Front of a wafer pod's door, closing the latch bay. Datum: centre of the door's face; depths go inward.
- Sits in a tray with an opening 358 x 300, corners about R15.5; a panel 115 x 267 lies 3.3 deep behind its middle.
- The tray's rim, 3.5 thick, is notched for the latch tips at x ±129, top and bottom: 32.2 wide, open to the front. The cover shuts the notches in front of the tips, and stays within the door's height of 307.
- Port pins, 9 across and 11 long, enter at (70, 105) and (−70, −105). Pads at (±70, ±105) serve these pins and the port's suction cups.
- Port keys at (±129, 0): stem 5, head 13 x 4, entering upright. Turned 90°, each pulls outward with 25 N.
- M4 bosses, 6 deep: (±96, ±131), (±162, ±131), (±129, ±50).
- Latch arms, 31 wide with fronts 6.5 deep, slide vertically at x ±129 round 8 mm posts at y ±102; they must stay down.
- Springs at (−79, 20.5) and (79, −20.5), tops 13.3 deep, must stay on their posts.
- Staff must see the latches' position. No metal; dried at 70 °C.
- Quantity: 20,000 yearly.

Seeing the latches calls for a clear material, and polycarbonate is also tough enough for keys and pins. It is injection moulded in a polished tool as one 3 mm wall with a short skirt.

The port's pins get 9.4 mm sockets, 12 mm deep and closed behind. One is round; the other is a slot 3 mm longer along the line between them, so an error in pitch can't jam the door.

Each key slot is 5.3 x 14 mm. Once turned, the 13 mm head bears on almost 4 mm of wall at each side. The screws 50 mm above and below take that pull, about 12.5 N each. All twelve heads sink into counterbores 3.5 mm deep.

The rest keeps the latch bay in order. Rings round the four posts stop 0.2 mm above the arms, and their slots point at the centre, so together they centre the cover. Small walls guide the arms' sides. Two tubes reach down to 0.3 mm above the springs.

CAD program (CadQuery, mm):

```python
"""Door cover."""

from math import atan2, degrees, radians, tan
import cadquery as cq

DOOR_W = 365
DOOR_H = 307
DOOR_R = 19
DOOR_DRAFT = 3
KEY_X = 129
KEY_SLOT = (5.3, 14)
REGISTER, REGISTER_D, REGISTER_AT = (70, 105), 9.4, 12  # for the port's pins of 9
SHEET = 3
RIM = 3.5
PLAY = 0.3
ARM_AT = 6.5
PANEL = (124, 276)
ARM_W = 31
GUIDES, GUIDE_D = (50, 102), 8
LEAF = 50
LEAF_OFF = 21
LEAF_WAY = 225
LEAF_AT = 13.3
SCREW_X, SCREW_Y, HEAD_AT, BOSS_AT = 33, 131, 3.5, 6  # a screw on each side of each latch tip
TIP_SCREWS = [(key + x, y) for key in (-KEY_X, KEY_X) for x in (-SCREW_X, SCREW_X) for y in (-SCREW_Y, SCREW_Y)]
COVER_SCREWS = TIP_SCREWS + [(key, side * GUIDES[0]) for key in (-KEY_X, KEY_X) for side in (-1, 1)]  # those in the guide pins take the keys' pull
DRAFT = 1
FINE_DRAFT = 0.6
CAMS = [cq.Location((-KEY_X, 0, 0)), cq.Location((KEY_X, 0, 0), (0, 0, 1), 180)]
LEAVES = [(cam * cq.Location((0, 0, 0), (0, 0, 1), LEAF_WAY) * cq.Location((-LEAF, LEAF_OFF, 0))).toTuple()[0] for cam in CAMS]


def deep(depth):
    """A plane behind the door's face, for the door's pieces."""
    return cq.Workplane("XY", origin=(0, 0, -depth))


def door_outline(inset):
    return cq.Sketch().rect(DOOR_W - 2 * inset, DOOR_H - 2 * inset).vertices().fillet(DOOR_R - inset)


def drafted_slot(start, at, centres, width, angle, depth, taper):
    """A slot that goes back from the depth start, and narrows by the taper."""
    end = width - 2 * depth * tan(radians(taper))
    return (
        deep(start).center(*at).slot2D(centres + width, width, angle)
        .workplane(offset=-depth).slot2D(centres + end, end, angle)
        .loft(ruled=True)
    )


skirt = ARM_AT - 0.2
x, y = REGISTER
along = degrees(atan2(y, x))

cover = deep(0).placeSketch(door_outline(RIM + PLAY)).extrude(-skirt, taper=DOOR_DRAFT)
cover = cover.cut(deep(skirt).placeSketch(door_outline(RIM + PLAY + 2.2)).extrude(skirt - SHEET, taper=2))

# tabs that shut the notches
cover = cover.union(
    deep(0).rarray(2 * KEY_X, DOOR_H - 2 * 2.7, 2, 2).rect(ARM_W + 0.4, 5).extrude(-SHEET, taper=DOOR_DRAFT)
)
cover = cover.union(deep(SHEET).pushPoints(COVER_SCREWS).circle(6.6).extrude(SHEET - BOSS_AT, taper=2))

# hold the arms down; their slots point at the middle, and centre the cover on the guide pins
for pin in [(key, side * GUIDES[1]) for key in (-KEY_X, KEY_X) for side in (-1, 1)]:
    boss = deep(SHEET).center(*pin).circle(GUIDE_D / 2 + 2.4).extrude(SHEET - skirt, taper=2)
    slot = drafted_slot(SHEET, pin, 1, GUIDE_D, degrees(atan2(pin[1], pin[0])), skirt - SHEET, -2)
    cover = cover.union(boss.cut(slot))

# side guides
side_guides = [
    (key + side * (ARM_W + 3.4) / 2, end * (GUIDES[0] + 2))
    for key in (-KEY_X, KEY_X) for side in (-1, 1) for end in (-1, 1)
]
cover = cover.union(
    deep(SHEET).pushPoints(side_guides)
    .placeSketch(cq.Sketch().rect(2.4, 14).vertices().fillet(1))
    .extrude(-ARM_AT, taper=2)
)

# keep the springs on their posts
leaf_end = LEAF_AT - PLAY
slope = (leaf_end - SHEET) * tan(radians(DRAFT))
keeper = (
    cq.Workplane("XZ")
    .polyline([(2.6, -SHEET), (4.4, -SHEET), (4.4 - slope, -leaf_end), (2.6 + slope, -leaf_end)])
    .close()
    .revolve(360, (0, 0, 0), (0, 1, 0))
)
for leaf in LEAVES:
    cover = cover.union(keeper.translate(leaf))

# stiffen the pads for the port's pins and suction cups
for rib in ((18, 2), (2, 22)):
    cover = cover.union(deep(SHEET).rarray(2 * x, 2 * y, 2, 2).rect(*rib).extrude(-2.5, taper=2))

# pips round the chassis's panel
cover = cover.union(deep(SHEET).rarray(38, PANEL[1] - 2, 3, 2).circle(1.3).extrude(-2.5, taper=2))
cover = cover.union(deep(SHEET).rarray(PANEL[0] - 2, 1, 2, 1).circle(1.3).extrude(-2.5, taper=2))

# ring round the gate
cover = cover.cut(deep(0).circle(5).circle(4).extrude(-0.4))

# SEMI E62: a blind hole and a blind slot for the registration pins, and two key slots, all with a lead-in
depth = REGISTER_AT + 2.5 - SHEET
cover = cover.union(deep(SHEET).center(x, y).circle((REGISTER_D + 4.6) / 2).extrude(-depth, taper=FINE_DRAFT))
cover = cover.union(drafted_slot(SHEET, (-x, -y), 3, REGISTER_D + 4.6, along, depth, FINE_DRAFT))
for grow, depth, taper in ((0, REGISTER_AT, FINE_DRAFT), (1.4, 1.5, 30)):
    cover = cover.cut(deep(0).center(x, y).circle((REGISTER_D + grow) / 2).extrude(-depth, taper=taper))
    cover = cover.cut(drafted_slot(0, (-x, -y), 3, REGISTER_D + grow, along, depth, taper))
for grow, depth, taper in ((0, SHEET, 0), (1.2, 1.2, 30)):
    cover = cover.cut(
        deep(0).rarray(2 * KEY_X, 1, 2, 1).rect(KEY_SLOT[0] + grow, KEY_SLOT[1] + grow).extrude(-depth, taper=taper)
    )
for diameter, depth in ((9.6, HEAD_AT), (5.5, BOSS_AT)):
    cover = cover.cut(deep(0).pushPoints(COVER_SCREWS).circle(diameter / 2).extrude(-depth, taper=DRAFT))

result = cover
```
